A harvest crate rides on a tilted rack at the front of a robot, and two of these brackets join that rack to the chassis. That makes 60 a year.

Both neighbours are 20 mm slotted bars that run across the robot, and take M4 slot nuts anywhere along their length. Put the datum on the lower bar's rear face, at its slot. That face is upright. The upper bar's rear face leans back by 10°, and its slot lies 37.3 higher and 3.05 further back. The bracket goes on these two faces; there is open space behind. The rack's rear end is screwed to two feet on the robot's deck, some 290 behind the upper bar. They carry the rest of the crate's weight and keep it from tipping the rack about the brackets.

Reckon with 120 N downward on each bracket, through the upper bar's centre, which includes bumps. Damp air, wet leaves.

The two rear faces meet in a line 20 mm above the lower slot. A flat strip bent there by 10° lies flush on both, so the bend matches the crate's tilt, which brackets and rear feet set together, and no wedges are needed.

The load acts about 11.5 mm in front of the sheet's middle: 120 × 11.5 = 1.4 N m. Across a row of holes, 47 × 3.04² / 6 = 72 mm³ remains, which gives about 19 MPa. That is little for 5052, which also bends well. It is laser-cut, bent once and anodised.

I make it 56 wide, with two 4.5 mm holes in each leg, 32 apart, so that a single bracket also resists twisting. The lower row is 20 from the bend and the upper 17.6, each on its slot. Both legs end 8 beyond their holes, within the bars' height.

CAD program (CadQuery, mm):

```python
"""Rack bracket. Its origin lies at its knee."""

from math import cos, radians, sin, tan
import cadquery as cq

SIDES = (1, -1)  # left and right, as the robot faces
PLATE = 3.04
CLEAR = {2: 2.4, 2.5: 2.9, 3: 3.4, 4: 4.5, 5: 5.5, 6: 6.6, 8: 9}
BAR = 20
NOSE_Y = -140
NOSE_TOP = 218
CRATE_EDGE = (-232, 274)
CRATE_TILT = 10
RACK_KNEE = 228
RACK_TIE_V = (NOSE_Y + BAR / 2 - CRATE_EDGE[0]) * cos(radians(CRATE_TILT)) + (CRATE_EDGE[1] - RACK_KNEE) * sin(radians(CRATE_TILT)) - BAR / 2


def rack_bracket_holes():
    """Heights of the two rows of screws, from the knee, each along its own leg."""
    tilt = radians(CRATE_TILT)
    tie_z = CRATE_EDGE[1] - (RACK_TIE_V + BAR / 2) * sin(tilt) - BAR / 2 * cos(tilt)
    return NOSE_TOP - BAR / 2 - RACK_KNEE, (tie_z - RACK_KNEE) / cos(tilt)


lean = cq.Vector(0, sin(radians(CRATE_TILT)), cos(radians(CRATE_TILT)))
low, high = rack_bracket_holes()
top = lean * (high + 8)
inner_knee = -PLATE * tan(radians(CRATE_TILT / 2))
lean_leg = cq.Workplane(cq.Plane((0, 0, 0), (1, 0, 0), (0, -lean.z, lean.y)))

# Bent sheet: the inside radius is one thickness.
result = (
    cq.Workplane("YZ", origin=(-28, 0, 0))
    .polyline([
        (top.y, top.z),
        (0, 0),
        (0, low - 8),
        (PLATE, low - 8),
        (PLATE, inner_knee),
        (top.y + PLATE * lean.z, top.z - PLATE * lean.y),
    ])
    .close()
    .extrude(56)
    .edges(cq.selectors.NearestToPointSelector((0, 0, 0)))
    .fillet(2 * PLATE)
    .edges(cq.selectors.NearestToPointSelector((0, PLATE, inner_knee)))
    .fillet(PLATE)
    .copyWorkplane(cq.Workplane("XZ"))
    .pushPoints([(s * 16, low) for s in SIDES])
    .hole(CLEAR[4], PLATE)
    .copyWorkplane(lean_leg)
    .pushPoints([(s * 16, high) for s in SIDES])
    .hole(CLEAR[4], PLATE)
)
```
